- Holds a wire feeder's shelf on a robot's elbow.
- Datum: the elbow axis, x forward, z up.
- Elbow lug: flat face from x = −124 to −85 and z = −8 to 56, with M8 threads at (−110, 4) and (−110, 44). Ahead of x = −85 the casting stands 3 mm or more proud of it.
- Shelf: its 4 mm upright lies against this part's outer face. M6 screws, 10 long, come from outside at (−198, 81), (−173, 70) and (−147, 81). They must tighten from outside alone, with nothing to hold behind.
- Feeder and shelf: 6 kg, centre of mass near (−150, 190). Allow 2 g in any direction.
- Spatter; visible from outside.
- 300 a year.

Lug face and shelf upright are parallel, so a flat plate joins them and no bend is needed.

With nothing to hold behind, loose nuts are out, so the plate itself carries the M6 threads. That sets its thickness at 6 mm, one screw diameter of thread, which a 10 mm screw fills through the 4 mm shelf. The M8 holes are plain, 9 mm.

The plate is widest beside the lug and narrows to 83 mm just above it. A sideways 2 g puts 118 N at 130 mm above that section: 118 × 130/(83 × 6²/6) = 31 MPa, far below the yield of S355.

The lower rear corner is cut off at a slant, since no load passes there. The outline is laser-cut, the three threads are tapped, the edges tumbled and the plate powder-coated black.

The model, in CadQuery:

```python
"""Feeder stay, drawn lying flat: from the elbow axis X is forward and Y is up; Z points outward from the lug's face."""

import cadquery as cq

STAY_THICK = 6
SHELF_SCREWS = [(-198, 81), (-173, 70), (-147, 81)]
STAY = [(-211, 96, 3), (-211, 42, 3), (-156, -10, 3), (-98, -10, 3), (-98, 60, 3), (-128, 60, 0), (-128, 96, 3)]  # x, y, corner radius
STAY_SCREWS = [(-110, 4), (-110, 44)]

piece = cq.Workplane("XY").polyline([(x, y) for x, y, _ in STAY]).close().extrude(STAY_THICK)

for x, y, r in STAY:
    if r:
        corner = cq.selectors.NearestToPointSelector((x, y, STAY_THICK / 2))
        piece = piece.edges("|Z").edges(corner).fillet(r)

# M8 clearance holes, then M6 holes tapped right through the plate
piece = (
    piece.faces(">Z").workplane(origin=(0, 0, 0))
    .pushPoints(STAY_SCREWS).hole(9)
    .faces(">Z").workplane(origin=(0, 0, 0))
    .pushPoints(SHELF_SCREWS).hole(6)
)

result = piece
```
